- The dark, glossy face of a robot's head, through which a lit display is seen.
- Datum: waist centre, in line with the neck; −y forward, z up.
- Bezel: flat front face at y = −59. An oval 176 mm wide, from 53 mm below z = 410 to 49 mm above it, with a window 152 × 78 mm centred on z = 410. The visor is fixed to this face, and no screws may show.
- Display: 121 × 70 mm, front at y = −46, centred on z = 412.
- Must survive a knock from a hand, and daily wiping.
- 100 a year.

Smoked polycarbonate hides the display when it is dark and lets it shine through when lit. It also takes a knock without shattering, as acrylic might.

Bare polycarbonate scratches easily, though, and daily wiping would dull it, so the show side has a clear hard coat, about 0.005 mm thick. It goes on after forming, which would crack it, and the edge stays bare for the glue.

Sheet of 2 mm is drawn over a raised tool and trimmed. One simple tool is enough for 100 a year, and the show side never touches it, so it stays glossy.

The visor is a shallow dome, 164 × 91 mm at its edge and 15 mm deep. A draw this shallow thins the sheet little, and the sides lean inward all the way, so it lifts off the tool.

Its trimmed edge is glued to the bezel's flat face, with 0.15 mm allowed for the glue. The edge lands outside the window all round and leaves the bezel showing as a rim: 6 mm at the sides, 3 mm above and 8 mm below.

The part in CadQuery (millimetres):

```python
"""Visor."""

import math
import cadquery as cq

WALL = 2
HEAD_ROWS = [(-76, 20, 12, 14, 2.2), (-72, 44, 27, 30, 2.3), (-60, 69, 42, 47, 2.4), (-40, 87, 55, 60, 2.5), (-12, 98, 63, 67, 2.6), (15, 100, 65, 68, 2.6), (38, 98.5, 64.5, 66.5, 2.7), (50, 95, 62.5, 64, 2.8), (56, 91, 59.5, 60, 2.8)]
VISOR_Z = 410
BEZEL_THICK = 3
GLUE_LINE, VISOR_ROWS = 0.15, [(53, 84, 47, 48, 3.1), (59, 82, 45, 46, 3.1), (63, 79, 42.5, 43.5, 3), (68, 69, 35, 35, 2.8), (72, 50, 24, 24, 2.5), (74.5, 20, 9.5, 9.5, 2.2)]


def polar(radius, angle):
    return radius * math.cos(math.radians(angle)), radius * math.sin(math.radians(angle))


RIM = [360 * k / 32 for k in range(32)]


def rim(half, ahead, behind, fullness):
    """Points round a superellipse."""
    points = []
    for c, s in (polar(1, a) for a in RIM):
        scale = (abs(c) ** fullness + abs(s) ** fullness) ** (-1 / fullness)
        points.append((half * c * scale, (behind if s > 0 else ahead) * s * scale))
    return points


def closed_curve(points):
    return cq.Wire.assembleEdges([cq.Edge.makeSpline(points, periodic=True, parameters=list(range(len(points) + 1)))])


def even(rows, count):
    """Rows at even steps, on curves that pass through the given ones and never overshoot them."""
    steps = [math.hypot(b[0] - a[0], max(abs(v - u) for u, v in zip(a[1:-1], b[1:-1]))) for a, b in zip(rows, rows[1:])]
    rates = [[(v - u) / h for u, v in zip(a, b)] for a, b, h in zip(rows, rows[1:], steps)]
    slopes = [rates[0], *([2 * p * q / (p + q) if p * q > 0 else 0 for p, q in zip(a, b)] for a, b in zip(rates, rates[1:])), rates[-1]]
    out = []
    for i in range(count):
        s, k = i * sum(steps) / (count - 1), 0
        while k < len(steps) - 1 and s > steps[k]:
            s, k = s - steps[k], k + 1
        t, h = s / steps[k], steps[k]
        out.append([(1 + 2 * t) * (1 - t) ** 2 * a + t * (1 - t) ** 2 * h * p + t * t * (3 - 2 * t) * b + t * t * (t - 1) * h * q
                    for a, b, p, q in zip(rows[k], rows[k + 1], slopes[k], slopes[k + 1])])
    return out


def rings(rows, count):
    """Rings of points that face forward, each at its row's depth."""
    return [[cq.Vector(u, -row[0], VISOR_Z + v) for u, v in rim(*row[1:])] for row in even(rows, count)]


def flatten(ring, depth):
    return [cq.Vector(p.x, -depth, p.z) for p in ring]


def skin(rows, count):
    """The outer body through rings of points, and the room inside its wall, open at the back and shut at the front."""
    grid = rings(rows, count)
    inner = []
    for i, ring in enumerate(grid):
        before, after = grid[max(i - 1, 0)], grid[min(i + 1, len(grid) - 1)]
        normals = [(ring[(k + 1) % len(ring)] - ring[k - 1]).cross(after[k] - before[k]).normalized() for k in range(len(ring))]
        inner.append([p - n * WALL for p, n in zip(ring, normals)])
    inner[0] = flatten(inner[0], rows[0][0])
    stop = rows[-1][0] - WALL
    last = inner.pop()
    while max(-p.y for p in inner[-1]) > stop - 0.1:
        last = inner.pop()
    inner.append(flatten(last, stop))
    return tuple(cq.Solid.makeLoft([closed_curve(ring) for ring in g]) for g in (grid, inner))


FACE_Y = -HEAD_ROWS[-1][0]

# After forming, the show side gets a clear hard coat, about 0.005 mm thick and not drawn; the edge stays bare for the glue.
outer, room = skin(VISOR_ROWS, 14)
result = (
    cq.Workplane("XZ", origin=(0, FACE_Y - BEZEL_THICK - GLUE_LINE, VISOR_Z))
    .rect(200, 120)
    .extrude(30)
    .intersect(cq.Workplane(obj=outer))
    .cut(cq.Workplane(obj=room))
)
```
